One pin joins a piston's rod end to two links and carries the two track rollers that take the links' thrust. Distances are from its middle.

- Rod end: bushed eye, 14.34 mm bore, 10 mm wide, with 0.04 mm play
- Links: 6 mm thick, 13.00 mm holes, inner faces at 5.1 mm; they must stay fast on the pin and keep that distance
- Rollers: 10.3 mm wide, centred at 16.55 mm; their needles run straight on the pin, at 12.7 mm
- Load: each link presses its side with 4.4 kN and the roller there holds it
- Track floors: at 22 mm on each side
- 2,500 a year, for 3 million cycles

Needles running on the pin itself call for a bearing race, so the pin is 100Cr6, turned, hardened to 62 HRC and ground on every diameter.

Three steps do the rest. The middle is 14.3 mm for the bush. The link seats are 13.03 mm, a 0.03 mm press, and each link stops on the shoulder at 5.1 mm, which sets the side play without measuring. The ends are 12.7 mm, so a link passes over the ground race with 0.15 mm to spare all round.

Roller and link are 8.45 mm apart, so the pin bends with 4.4 kN × 8.45 mm = 37 N m. At the shoulder, on 13.03 mm, that is about 172 MPa, low for this steel. The pin is 43.4 mm long and ends flush with the rollers, 0.3 mm off the track floors.

The model, in CadQuery:

```python
"""Roller pin. The links pass clear over the raceways at its ends."""

import cadquery as cq

IN = 25.4
LEAD_IN = 0.5
PIN_D, LINK_HOLE, PIVOT_D = IN / 2, 13, 14.3  # the pins' steps: under the rollers, in the links, in the bushes
PIN_PRESS = 0.03
TONGUE = 10
LINK_THICKNESS = 6
SIDE_PLAY = 0.1
ROLLER_WIDTH = 10.3
LINK_Y = TONGUE / 2 + SIDE_PLAY + LINK_THICKNESS / 2
ROLLER_Y = LINK_Y + LINK_THICKNESS / 2 + 3 * SIDE_PLAY + ROLLER_WIDTH / 2
CRANK_PIN_LENGTH = 2 * LINK_Y + LINK_THICKNESS
ROLLER_PIN_LENGTH = 2 * ROLLER_Y + ROLLER_WIDTH


def half_section(points):
    """The half section of a round piece about Z, from (diameter, z) corners."""
    return cq.Workplane("XZ").polyline([(d / 2, z) for d, z in points]).close()


def both_ends(points):
    """Corners for z above zero, completed by their mirror image."""
    return [(d, -z) for d, z in reversed(points)] + points


PIN_SEAT_D, PIN_SHOULDER = LINK_HOLE + PIN_PRESS, TONGUE / 2 + SIDE_PLAY
PIN_SEAT = [(PIVOT_D, PIN_SHOULDER), (PIN_SEAT_D, PIN_SHOULDER), (PIN_SEAT_D, CRANK_PIN_LENGTH / 2 - LEAD_IN)]
ROLLER_PIN_END = [*PIN_SEAT, (PIN_D, CRANK_PIN_LENGTH / 2), (PIN_D, ROLLER_PIN_LENGTH / 2 - LEAD_IN), (PIN_D - 2 * LEAD_IN, ROLLER_PIN_LENGTH / 2)]
end = ROLLER_PIN_END

result = half_section(both_ends([*end, (0, end[-1][1])])).revolve(360, (0, 0, 0), (0, 1, 0))
```
